Design the cover of a cat toy in which a plush mouse circles a central pin. Heights are from the ground, radii from the pin's axis.

- Mouse: sweeps radii 68 to 97 mm, up to height 38 mm; its tail reaches 104.5 mm.
- A 28 mm paw reaches it from every side; elsewhere it is hidden.
- Felt pad, 164 × 2 mm, stuck on top. It takes 60 N standing and 150 N landing on one paw, anywhere.
- Pin: 3 mm, top at 56.5 mm, to be steadied. The hub round it ends at 48.1 mm and must stay free.
- Base: rim of 123 mm outside radius at height 2 mm, leaning in 2°, top at 10 mm. Four 7.8 mm nests, floor at 9.5 mm, radius 114 mm, 90° apart; 2.9 × 50 mm thread-forming screws rise through them from head seats at 8 mm. Outside the rim four ledges, 16 mm wide, top at 2 mm, each 52° on from a nest, carry the cover's lower edge.
- At most 75 mm high; 100,000 a year, at low tool cost.

A pad that carries a cat must hang over openings that admit a paw. Four arms, each 29° wide, join the deck to the wall, which stands 35 mm outside the deck's edge at the sill.

It is one ABS moulding. The openings widen upward by 3°, so the mould halves shut on each other there and no slides are needed. The wall is 1.5 mm, and 2.7 mm over the shoulders, where fish and mouse cut-outs weaken the arms.

Eight ribs pass beside the cut-outs and run out under the crests; two rings stiffen the deck's edge over the openings. The lowest rib is at 48.2 mm, 10 mm above the mouse. The roof of a central socket sits 0.4 mm above the pin's end, so a cat's weight soon reaches the pin.

The screw columns are tubes, 5 mm inside, with a 2.4 mm pilot from 49.5 mm up. The pad lies in a 1.3 mm recess, which also hides the drilled-off sprue.

The model, in CadQuery:

```python
"""Shell."""

import cadquery as cq
from math import atan2, cos, degrees, hypot, pi, radians, sin, tan

SHUT_OFF_DRAFT = 3
WALL_DRAFT = 2
DRAFT = 1
BORE_DRAFT = 0.6
RIB_DRAFT = 0.5
ROOT_R = 0.4  # at the roots of ribs and bosses
LAP = 0.8  # a rib or boss runs so far into the wall that carries it
SHELL_R = 125
WALL = 1.5
ARM_WALL = 2.7  # the wall thickens over the shoulders, where the cut-outs weaken the arms
SKIRT_Z = 2
CREST_Z = 67
SHOULDER_R = 16
DISH_ANGLE = 15  # the arms fall toward the deck
DISH_BLEND_R = 20
ARMS = 4
ARM_ANGLE = 29
SILL_Z = 38
SILL_CORNER_R = 10
DECK_CORNER_R = 10.5
DECK_R = 87
RIM_Z = 62.5
LIP_T = 1.1  # the deck's edge is turned down
LIP_Z = 58.7
EDGE_R = 0.8  # round the paw openings
PAD_R = 82
PAD_GAP = 0.4
PAD_T = 2  # needle felt of 600 g/m2
RECESS = 1.3
SEAT_Z = RIM_Z - RECESS
ROOF_Z = SEAT_Z - WALL
GATE_WELL_D = 5.5  # the dimple under the pad where the sprue is drilled off
DRILL_POINT = 118
GATE_WELL_H = GATE_WELL_D / 2 / tan(radians(DRILL_POINT / 2))
GROOVE_W = 1.2  # the fish's spine and the mouse's tail
GROOVE_H = 0.6  # they leave the arm whole beneath them
CUT_CORNER_R = 1
FISH_SPINE = ((-15, 97.8), (-3, 99), (8, 98.5))
FISH_RIBS = ((-10, 98.5), (-3.5, 99), (2.5, 99))
FISH_RIB_SIZE = (1.5, 5)
FISH_HEAD = ((6.5, 93.5), (13, 94), (20, 96.5), (13.5, 101.5), (6.5, 103.5))
FISH_TAIL = ((-13, 98), (-19, 102.5), (-17, 97.5), (-16, 91.5))
MOUSE_BACK = ((-8, 101), (-6, 94), (1, 91), (11, 94), (19, 101))
MOUSE_EAR = ((7.5, 93), (9.5, 89.5))
MOUSE_EAR_W = 3
MOUSE_TAIL = ((-6, 99.5), (-13, 99.5), (-18, 95))
COLUMN_AT = 114
COLUMN_D = 6.8
COLUMN_Z = 9.5
WEB_Z = 12
WEB_T = 0.7  # at its foot; with its draft it stays thinner than the wall that it meets
COLUMN_BORE = 5  # a thin-walled tube up to the boss, on a stout core pin
STEP_H = 2  # a cone leads the screw into the pilot
PILOT_D = 2.4  # for a 2.9 mm thread-forming screw
PILOT_Z = (49.5, 63)  # the screw grips over 2 d, and the boss is cored to the shoulder's wall
DECK_RIB_T = 1  # at the tip
DECK_RIB_H = 10
DECK_HUB_R = 10
DECK_RINGS = ((64, 10), (70, 8))  # radius, depth; they span the openings
DECK_RING_T = 1.4
CROSS_RIB_R = 50  # the ribs toward the openings run out from here to the rim
LONG_RIB_ANGLE = 12.5  # two ribs run into each arm, one on each side of its cut-out
HAUNCH_T = 1.7  # they thicken from the outer ring on
HAUNCH_H = 11.5
HAUNCH_R = (76, 104)  # and run out between these radii, under the crest
SPINDLE_L = 50
SPINDLE_Z = 6.5
SPINDLE_FLOAT = 0.4  # under a cat the deck settles so far, and then stands on the pin
SOCKET_Z = 49.5  # the base's rim has centred the shell before the pin gets here
SOCKET_D = 7.6
SOCKET_BORE = 3.15  # a slip fit
SOCKET_SEAT_L = 2.5
SOCKET_MOUTH_D = 5.8  # a funnel finds the pin, and lets the deck rock without bending it
OPENING_ANGLE = 180 / ARMS


def lean(height, angle):
    """How far a drafted face moves sideways over a height."""
    return abs(height) * tan(radians(angle))


def outline(*corners):
    """A sketch through corners (u, v), rounded where a corner is (u, v, radius)."""
    sketch = cq.Sketch().face(cq.Wire.makePolygon([corner[:2] for corner in corners], close=True))
    for u, v, *radius in corners:
        if radius:
            sketch = sketch.reset().vertices(cq.selectors.NearestToPointSelector((u, v, 0))).fillet(*radius)
    return sketch.reset()


def turned(*corners):
    """A solid of revolution about z, from the (r, z) corners of its half section."""
    return cq.Workplane("XZ").placeSketch(outline(*corners)).revolve(360, (0, 0, 0), (0, 1, 0))


def around(part, start_angle=0, count=ARMS):
    """Copies of a part, evenly spaced about z."""
    copies = []
    for i in range(count):
        copies += part.rotate((0, 0, 0), (0, 0, 1), start_angle + i * 360 / count).vals()
    return cq.Workplane().newObject(copies)


def flank_corners(at, side, tip_z, face_z, angle):
    """One drafted flank of a rib or boss, from its tip to a rounded root on the face that carries it."""
    root, sunk_z = at + side * lean(face_z - tip_z, angle), face_z + (LAP if face_z > tip_z else -LAP)
    return [(at, tip_z), (root, face_z, ROOT_R), (root + side * LAP, face_z), (root + side * LAP, sunk_z)]


def rib(side_view, thickness, tip_z, face_z):
    """A rib in the XZ plane, from the corners of its side view."""
    right, left = (flank_corners(side * thickness / 2, side, tip_z, face_z, RIB_DRAFT) for side in (1, -1))
    blade = cq.Workplane("XZ", origin=(0, 3 * thickness, 0)).placeSketch(outline(*side_view)).extrude(6 * thickness)
    section = cq.Workplane("YZ").placeSketch(outline(*right, *left[::-1])).extrude(2 * SHELL_R)
    return blade.intersect(section)


def ring_rib(radius, tip_z, face_z, thickness):
    outer, inner = (flank_corners(radius + side * thickness / 2, side, tip_z, face_z, BORE_DRAFT) for side in (1, -1))
    return turned(*outer, *inner[::-1])


def boss(diameter, tip_z, face_z):
    side = flank_corners(diameter / 2, 1, tip_z, face_z, DRAFT)
    return turned((0, tip_z), *side, (0, side[-1][1]))


def shell_section(inset, top_inset):
    """Half section of the shell, inset from its outer face at the side and at the top: ring wall, shoulder, dish and deck."""
    wall, dish = radians(WALL_DRAFT), radians(DISH_ANGLE)
    centre_z, r, level = CREST_Z - SHOULDER_R - (top_inset - inset), SHOULDER_R - inset, RIM_Z - top_inset
    centre_r = SHELL_R - lean(centre_z - SKIRT_Z, WALL_DRAFT) - SHOULDER_R / cos(wall)
    side = (centre_r + r * cos(wall), centre_z + r * sin(wall))
    top = (centre_r - r * sin(dish), centre_z + r * cos(dish))
    half_way = (wall + pi / 2 + dish) / 2
    middle = (centre_r + r * cos(half_way), centre_z + r * sin(half_way))
    foot_r = top[0] - (top[1] - level) / tan(dish)
    section = cq.Workplane("XZ").moveTo(*side).threePointArc(middle, top)
    if inset:
        section = section.lineTo(foot_r, level)
    else:
        blend = DISH_BLEND_R * tan(dish / 2)
        section = (
            section.lineTo(foot_r + blend * cos(dish), level + blend * sin(dish))
            .tangentArcPoint((foot_r - blend, level), relative=False)
        )
    return section.lineTo(0, level).lineTo(0, SKIRT_Z).lineTo(SHELL_R - inset / cos(wall), SKIRT_Z).close()


def shell_skin(depth):
    """The shell as a solid, a depth under its outer face."""
    solid = shell_section(depth, depth).revolve(360, (0, 0, 0), (0, 1, 0))
    return solid.rotate((0, 0, 0), (0, 0, 1), OPENING_ANGLE)


def shell_room():
    """The room in the shell; under the deck it steps round the pad's tray and the lip."""
    lip_in, lip_out = DECK_R - LIP_T, DECK_R + LIP_T / 2
    deck = turned((0, ROOF_Z), (lip_in - lean(ROOF_Z - LIP_Z, SHUT_OFF_DRAFT), ROOF_Z, ROOT_R), (lip_in, LIP_Z), (lip_out, LIP_Z),
                  (lip_out + lean(RIM_Z - LIP_Z, SHUT_OFF_DRAFT), RIM_Z), (0, RIM_Z))
    room = shell_section(WALL, ARM_WALL).revolve(360, (0, 0, 0), (0, 1, 0)).cut(deck)
    return room.rotate((0, 0, 0), (0, 0, 1), OPENING_ANGLE)


def paw_opening():
    """What one opening takes out of the shell, between the arms on +x and +y."""
    # Drawn at its wide upper end, from where it narrows down to the sill
    top_z, flare = SILL_Z + CREST_Z, lean(CREST_Z, SHUT_OFF_DRAFT)
    back = flare / sin(radians(OPENING_ANGLE - ARM_ANGLE / 2))
    x, y = -back * cos(radians(OPENING_ANGLE)), -back * sin(radians(OPENING_ANGLE))
    flanks = [radians(angle) for angle in (ARM_ANGLE / 2, 360 / ARMS - ARM_ANGLE / 2)]
    far = [(x + 2 * SHELL_R * cos(angle), y + 2 * SHELL_R * sin(angle)) for angle in flanks]
    plan = (
        outline((x, y), *far)
        .circle(DECK_R - lean(top_z - RIM_Z, SHUT_OFF_DRAFT), mode="s")
        .reset()
        .vertices(cq.selectors.BoxSelector((0, 0, -1), (SHELL_R, SHELL_R, 1)))
        .fillet(DECK_CORNER_R + flare)
        .reset()
    )
    return (
        cq.Workplane("XY", origin=(0, 0, top_z))
        .placeSketch(plan)
        .extrude(-CREST_Z, taper=SHUT_OFF_DRAFT)
        .faces("<Z")
        .edges("not >(1,1,0)")
        .fillet(SILL_CORNER_R)
    )


def fish_figure():
    head = (
        cq.Workplane("XY")
        .moveTo(*FISH_HEAD[0])
        .threePointArc(*FISH_HEAD[1:3])
        .threePointArc(*FISH_HEAD[3:])
        .close()
        .val()
    )
    tail = cq.Wire.makePolygon(FISH_TAIL, close=True)
    fish = cq.Sketch().face(head).face(tail).vertices().fillet(CUT_CORNER_R).reset()
    ribs = (
        cq.Workplane("XY", origin=(0, 0, ROOF_Z))
        .pushPoints(FISH_RIBS)
        .ellipse(*FISH_RIB_SIZE)
        .extrude(CREST_Z - ROOF_Z)
    )
    return cq.Workplane("XY", origin=(0, 0, ROOF_Z)).placeSketch(fish).extrude(CREST_Z - ROOF_Z).union(ribs)


def mouse_figure():
    mouse = (
        cq.Workplane("XY", origin=(0, 0, ROOF_Z))
        .spline(MOUSE_BACK)
        .close()
        .extrude(CREST_Z - ROOF_Z)
        .edges("|Z")
        .fillet(CUT_CORNER_R)
    )
    (x1, y1), (x2, y2) = MOUSE_EAR
    ear = (
        cq.Workplane("XY", origin=(0, 0, ROOF_Z))
        .pushPoints([((x1 + x2) / 2, (y1 + y2) / 2)])
        .slot2D(hypot(x2 - x1, y2 - y1) + MOUSE_EAR_W, MOUSE_EAR_W, degrees(atan2(y2 - y1, x2 - x1)))
        .extrude(CREST_Z - ROOF_Z)
    )
    return mouse.union(ear)


def arc_slot(points, width):
    """A round-ended slot along an arc through three points, from the roof up to the crest."""
    arc = cq.Edge.makeThreePointArc(*[cq.Vector(*point) for point in points])
    start, middle, end = [arc.positionAt(d) for d in (0, 0.5, 1)]
    ahead = [arc.tangentAt(d) * (width / 2) for d in (0, 0.5, 1)]
    left = [cq.Vector(0, 0, 1).cross(step) for step in ahead]
    first = start + left[0]
    return (
        cq.Workplane("XY", origin=(0, 0, ROOF_Z))
        .moveTo(first.x, first.y)
        .threePointArc(middle + left[1], end + left[2])
        .threePointArc(end + ahead[2], end - left[2])
        .threePointArc(middle - left[1], start - left[0])
        .threePointArc(start - ahead[0], first)
        .close()
        .extrude(CREST_Z - ROOF_Z)
    )


def figure_grooves():
    """The fishes' spines and the mice's tails, sunk into the top of the arms."""
    floor = shell_skin(GROOVE_H)
    spine, tail = arc_slot(FISH_SPINE, GROOVE_W).cut(floor), arc_slot(MOUSE_TAIL, GROOVE_W).cut(floor)
    return around(spine, 0, ARMS // 2).add(around(tail, 360 / ARMS, ARMS // 2))


def sharp_edges(part, above):
    """The edges above a height at which two faces meet at an angle."""
    faces = [(face, face.Edges()) for face in part.faces().vals()]
    sharp = []
    for edge in part.edges().vals():
        middle = edge.positionAt(0.5)
        if middle.z > above:
            pair = [face.normalAt(middle) for face, edges in faces if any(edge.isSame(other) for other in edges)]
            if len(pair) == 2 and degrees(pair[0].getAngle(pair[1])) > DISH_ANGLE:
                sharp.append(edge)
    return sharp


def screw_column():
    """One column with the web that ties it to the wall, trimmed to the middle of the shell's wall."""
    tip_r, height, limit = COLUMN_D / 2, CREST_Z - COLUMN_Z, shell_skin(WALL / 2)
    web = rib(((COLUMN_AT, WEB_Z), (SHELL_R, WEB_Z), (SHELL_R, CREST_Z), (COLUMN_AT, CREST_Z)), WEB_T, WEB_Z, CREST_Z + WALL)
    column = turned((0, COLUMN_Z), (tip_r, COLUMN_Z), (tip_r + lean(height, RIB_DRAFT), CREST_Z), (0, CREST_Z))
    return column.translate((COLUMN_AT, 0, 0)).union(web).intersect(limit)


def long_rib():
    """A rib from the deck's hub ring into an arm, where its haunch passes the cut-out"""
    (knee_r, end_r), ring_r, sunk_z = HAUNCH_R, DECK_RINGS[-1][0], ROOF_Z + LAP
    hub_z, knee_z, end_z = ROOF_Z - DECK_RIB_H, ROOF_Z - HAUNCH_H, CREST_Z - ARM_WALL
    web = rib(((DECK_HUB_R, sunk_z), (DECK_HUB_R, hub_z), (ring_r, knee_z), (ring_r, sunk_z)), DECK_RIB_T, knee_z, ROOF_Z)
    haunch = rib(((ring_r, sunk_z), (ring_r, knee_z), (knee_r, knee_z), (end_r, end_z), (end_r, end_z + LAP), (DECK_R, sunk_z)),
                 HAUNCH_T, knee_z, CREST_Z + WALL)
    return web.union(haunch)


recess_r = PAD_R + PAD_GAP
recess = turned((0, SEAT_Z), (recess_r, SEAT_Z, ROOT_R), (recess_r + lean(PAD_T, WALL_DRAFT), SEAT_Z + PAD_T), (0, SEAT_Z + PAD_T))
pilot_start, pilot_end = PILOT_Z
screw_hole = turned((0, COLUMN_Z), (COLUMN_BORE / 2, COLUMN_Z), (COLUMN_BORE / 2 - lean(pilot_start - COLUMN_Z, RIB_DRAFT), pilot_start - STEP_H),
                    (PILOT_D / 2, pilot_start), (PILOT_D / 2 - lean(pilot_end - pilot_start, RIB_DRAFT), pilot_end), (0, pilot_end))
socket, socket_top = boss(SOCKET_D, SOCKET_Z, ROOF_Z), SPINDLE_Z + SPINDLE_L + SPINDLE_FLOAT
socket_bore = turned((0, SOCKET_Z), (SOCKET_MOUTH_D / 2, SOCKET_Z), (SOCKET_BORE / 2 + lean(SOCKET_SEAT_L, DRAFT), socket_top - SOCKET_SEAT_L),
                     (SOCKET_BORE / 2, socket_top), (0, socket_top))
rib_start, rib_z, sunk_z = SOCKET_D / 2 - LAP, ROOF_Z - DECK_RIB_H, ROOF_Z + LAP
cross_rib = rib(((rib_start, sunk_z), (rib_start, rib_z), (CROSS_RIB_R, rib_z), (DECK_R - LIP_T, sunk_z)), DECK_RIB_T, rib_z, ROOF_Z)
rings = [ring_rib(radius, ROOF_Z - depth, ROOF_Z, DECK_RING_T) for radius, depth in ((DECK_HUB_R, DECK_RIB_H), *DECK_RINGS)]
beam = long_rib()
gate_well = turned((0, SEAT_Z - GATE_WELL_H), (GATE_WELL_D / 2, SEAT_Z), (0, SEAT_Z))

# Ring wall, shoulders and dished top, with four round-edged paw openings
shell = shell_skin(0).cut(around(paw_opening()))
shell = shell.newObject(sharp_edges(shell, above=SKIRT_Z + EDGE_R)).fillet(EDGE_R)
shell = shell.cut(shell_room())
# Tray for the pad
shell = shell.cut(recess)
# Fish bones in the front and rear arms, mice in the side arms
shell = shell.cut(around(fish_figure(), 0, ARMS // 2))
shell = shell.cut(around(mouse_figure(), 360 / ARMS, ARMS // 2))
shell = shell.cut(figure_grooves())
# Screw columns
shell = shell.union(around(screw_column()))
shell = shell.cut(around(screw_hole.translate((COLUMN_AT, 0, 0))))
# Socket for the spindle, and ribs that lead a cat's weight to it and into the arms
shell = shell.union(socket)
for ring in rings:
    shell = shell.union(ring)
shell = shell.union(around(cross_rib, OPENING_ANGLE))
for side in (1, -1):
    shell = shell.union(around(beam, side * LONG_RIB_ANGLE))
shell = shell.cut(socket_bore).cut(gate_well)

result = shell
```
